- Job: the scrubbing cover of one half roller on a robotic pool cleaner. It sweeps dirt loose from tile, plaster and liner.
- It grips a plastic tube 141.5 mm long, 44 mm across in the middle and 42.7 mm at the ends.
- The floor lies 40 mm below the tube's axis.
- Measured from the tube's inner end, a sponge ring sits over the mat from 87.5 to 113.5 mm. The ring has a 46 mm bore, is 80 mm outside, and must turn with the mat.
- Parts 64 mm across close both ends of the tube.
- Motion: about 55 rpm in both directions; the tips slip on the floor.
- The whole robot weighs only about 4 N under water.
- Chlorinated water to 35 °C, and sun.
- 80,000 a year, replaceable as wear parts.

With so little weight on it, the brush must bend easily, so I use a soft TPE and thin blades. Fourteen rows of fins reach the floor at 40 mm radius. They taper from about 2 mm at the root to 1 mm at the tip, and 1.6 mm slits divide them so that each length follows the surface. Between them stand fourteen rows of fingers, 6.4 mm wide, 1.8 mm thick and 12 mm apart. They are thin along the axle, so they flex sideways where the fins flex in the direction of travel.

The bore is about 1 mm smaller than the tube all along, and the stretch holds the mat. Under the sponge ring the fins stop, but their roots run on 0.6 mm high and key it. The mat also has a row of seven short slots.

It can't be moulded as a closed sleeve with four jaws: each jaw would hold seven rows of blades, and the outermost lean 39° from its pull, so their tips reach 10 mm sideways behind its steel. It must be moulded flat instead, 140.5 mm by about 142 mm, in a tool that opens straight off the blades, then rolled up and welded edge to edge, clear of the slots.

The part in CadQuery (millimetres):

```python
"""Brush mat, drawn rolled up. Z runs outward along the tube's axis from the robot's middle plane; the tube's inner end lies at Z = 6.5."""

import cadquery as cq

AXLE = (161, 40)
TUBE_Y = (6.5, 148)
TUBE_D = 44
MAT_D = 48
BRUSH_R = AXLE[1]
FINS = 14
FIN_T = 1.4
FIN_PITCH = 26
FIN_SLIT = 1.6
RING_Y = (94, 120)
FINGER_PITCH, FINGER_W, FINGER_T, SEAM_SLOT = 12, 6.4, 1.8, (1.8, 8)

start, end, root = TUBE_Y[0] + 0.5, TUBE_Y[1] - 0.5, MAT_D / 2 - 0.5
cuts = [start + k * FIN_PITCH for k in range(4)] + [RING_Y[0]]
lengths = [(a, b - FIN_SLIT) for a, b in zip(cuts, cuts[1:])] + [(RING_Y[1] + FIN_SLIT, end)]

# their root runs on under the ring, and keys it
row = (
    cq.Workplane("XY", origin=(0, 0, start))
    .moveTo(root + 0.3, 0)
    .rect(1.6, FIN_T * 1.6)
    .extrude(end - start)
)
for a, b in lengths:
    fin = (
        cq.Workplane("XY", origin=(0, 0, a))
        .polyline([(root, -FIN_T * 0.7), (BRUSH_R, -FIN_T * 0.35), (BRUSH_R, FIN_T * 0.35), (root, FIN_T * 0.7)])
        .close()
        .extrude(b - a)
    )
    row = row.union(fin)

places = [RING_Y[0] - 7 - k * FINGER_PITCH for k in range(7)] + [RING_Y[1] + 6 + k * FINGER_PITCH for k in range(2)]
finger = (
    cq.Workplane("XY")
    .polyline([
        (root - 0.5, -FINGER_W / 2),
        (BRUSH_R - 1.6, -FINGER_W / 2 + 0.2),
        (BRUSH_R - 1.6, FINGER_W / 2 - 0.2),
        (root - 0.5, FINGER_W / 2),
    ])
    .close()
    .extrude(FINGER_T / 2, both=True)
    .edges("|Z and >X")
    .fillet(1.2)
    .rotate((0, 0, 0), (0, 0, 1), 180 / FINS)
)
for y in places:
    row = row.union(finger.translate((0, 0, y)))

wide, long = SEAM_SLOT
slots = (
    cq.Workplane("ZY", origin=(MAT_D / 2 + 1, 0, 0))
    .pushPoints([(y - FINGER_PITCH / 2, 0) for y in [*places[:6], places[-1]]])
    .rect(long, wide)
    .extrude(MAT_D / 2 + 1 - (TUBE_D / 2 - 2), taper=2)
)

piece = (
    cq.Workplane("XZ")
    .polyline([
        (TUBE_D / 2 - 1.15, start),
        (MAT_D / 2, start),
        (MAT_D / 2, end),
        (TUBE_D / 2 - 1.15, end),
        (TUBE_D / 2 - 0.55, (start + end) / 2),
    ])
    .close()
    .revolve(360, (0, 0, 0), (0, 1, 0))
    .cut(slots)
)
for k in range(FINS):
    piece = piece.union(row.rotate((0, 0, 0), (0, 0, 1), 360 * (k + 0.25) / FINS))

result = piece
```
